Between the wheels of an outdoor robot, the upper edge of the chassis side is bare and needs a trim cover, 200 a year. The side is 3 mm sheet, flat for 140 mm and then turning inward at both ends. Two 3.4 mm holes lie 50 mm either side of the middle of that flat, and screws can be driven only from inside the chassis. The painted bodywork begins 15 mm above the holes. The cover carries nothing but knocks and splashes, and should hide the ends of the flat as well.

Nothing loads this cover, so shape and quantity decide. Two hundred a year would not repay a mould, and sintered PA12 gives a hollow, tapered form without one; paint matches it to the body.

It is a shallow tray, open toward the chassis, with 2.5 mm walls, standing 12 mm proud. Its upper edge is 206 mm long, 33 mm past the flat at each end, so the bends are hidden. The ends slope in toward the lower edge. The top stops 14.4 mm above the screw line, which leaves 0.6 mm to the bodywork.

Screws come from behind, so two 8 mm bosses with 2.3 mm pilot holes stand inside. A 2.9 × 9.5 mm tapping screw passes the 3 mm sheet and bites 6.5 mm, and no screw shows outside.

The model, in build123d:

```python
"""Side skirt, drawn where it sits on the robot: x from the middle of the flat, y outward with the sheet's outer face at 160, z up from the ground with the screw holes at 279."""

import math
from build123d import *

FRAME_TOP = 294
SIDES = (-1, 1)  # toward the two ends, along x
Y = Vector(0, 1, 0)
Z = Vector(0, 0, 1)
CUT = Mode.SUBTRACT


def outline(points):
    """A face from corners (u, v) or (u, v, radius)."""
    runs = []
    for before, here, after in zip(points[-1:] + points[:-1], points, points[1:] + points[:1]):
        p = Vector(*here[:2])
        if len(here) < 3 or not here[2]:
            runs.append([p])
            continue
        a, b = (Vector(*before[:2]) - p).normalized(), (Vector(*after[:2]) - p).normalized()
        half = math.acos(a.dot(b)) / 2
        leg = here[2] / math.tan(half)
        runs.append([p + a * leg, p + (a + b).normalized() * (here[2] / math.sin(half) - here[2]), p + b * leg])
    edges = []
    for run, following in zip(runs, runs[1:] + runs[:1]):
        if len(run) == 3:
            edges.append(Edge.make_three_point_arc(*run))
        if (run[-1] - following[0]).length > 1e-6:
            edges.append(Edge.make_line(run[-1], following[0]))
    face = Face(Wire(edges))
    return face if face.normal_at().Z > 0 else -face


def rod(d, at, way, length):
    return Solid.make_cylinder(d / 2, length, Plane(origin=at, z_dir=way))


def shifted(points, by, closed=True):
    """A polyline moved to its left, corner radii following."""
    out = []
    for k, here in enumerate(points):
        p = Vector(*here[:2])
        a = (p - Vector(*points[k - 1][:2])).normalized()
        b = (Vector(*points[(k + 1) % len(points)][:2]) - p).normalized()
        if not closed:
            a, b = (b if k == 0 else a), (a if k == len(points) - 1 else b)
        q = p + Z.cross(a + b) * (by / (1 + a.dot(b)))
        radius = here[2] if len(here) > 2 else 0
        out.append((q.X, q.Y, radius and max(radius - by * math.copysign(1, a.cross(b).Z), 0.5)))
    return out


WAIST_Y = 160
SKIRT_SCREWS = 50
SKIRT_Z = 279

def swell(inset):
    with BuildPart() as solid:
        for y, half, low in ((WAIST_Y, 103, 267), (WAIST_Y + 12 - inset, 100, 270)):
            with BuildSketch(Plane.XZ.offset(-y)):
                add(outline(shifted([(-half, FRAME_TOP - 0.6), (18 - half, low, 14), (half - 18, low, 14), (half, FRAME_TOP - 0.6)], inset)))
        loft()
    return solid.part

with BuildPart() as skirt:
    add(swell(0))
    add(swell(2.5), mode=CUT)
    add([rod(8, (s * SKIRT_SCREWS, WAIST_Y, SKIRT_Z), Y, 10) for s in SIDES])
    add([rod(2.3, (s * SKIRT_SCREWS, WAIST_Y, SKIRT_Z), Y, 9) for s in SIDES], mode=CUT)

result = skirt.part
```
